Screw caps close the filler and the drain of a drone's water tank. Something must seal between each cap and its neck.

- The neck ends in a flat rim, 90 mm inside and 100 mm outside.
- The cap is flat inside, and its wall there is 100.8 mm in diameter. Its thread has a 3 mm pitch.
- The head of water is under 0.1 bar.
- It must seal when the cap is tightened by hand, and stay in the cap when the cap is taken off.
- Water with mild detergent; opened several times a day.
- 240 a year.

A flat ring does this; the rim is wide enough, and the pressure is too low to need a groove.

It is 2 mm thick and drawn squeezed by 0.4 mm, a fifth. With a 3 mm pitch that is about an eighth of a turn after first contact, but a hand doesn't get quite that far. The land is 1490 mm², and even soft EPDM of 40 Shore A (about 1.7 MPa) needs 0.34 MPa for a fifth, so some 510 N. With friction of 0.3 on the rim and 0.2 in the thread, each newton costs about 25 N mm, so that takes 13 N m; a hand gives about 8.

Those 8 N m press with 320 N, or 0.21 MPa, and squeeze the soft ring by up to 0.25 mm. That is over twenty times the water's pressure, so it seals. Common sheet of 60 Shore A would yield only half as much and follow an uneven rim less well, so the sheet must be 40 Shore A.

The outside is 101.1 mm, 0.3 mm more than the cap's wall, so the ring holds itself in the cap without glue. The bore is 86 mm. It reaches 2 mm inside the rim all round, so the whole 5 mm of land seals even if the ring sits off centre.

EPDM stands water and detergent and recovers after each opening. Laser cutting from sheet suits this number and needs no die.

The part in build123d (millimetres):

```python
"""Cap gasket."""

from build123d import *

ON_BASE = (Align.CENTER, Align.CENTER, Align.MIN)
ADD, CUT = Mode.ADD, Mode.SUBTRACT
UP = (0, 0, 1)
NECK_D = 104
NECK_BORE = 90
GASKET_T = 2


def rod(at, along, d, length, mode=ADD):
    with Locations(Plane(at, z_dir=along)):
        Cylinder(d / 2, length, align=ON_BASE, mode=mode)


CAP_CORE = NECK_D - 3.2
outside = CAP_CORE + 0.3
bore = NECK_BORE - 4
length = GASKET_T

with BuildPart() as part:
    rod((0, 0, 0), UP, outside, length)
    rod((0, 0, 0), UP, bore, length, CUT)

result = part.part
```
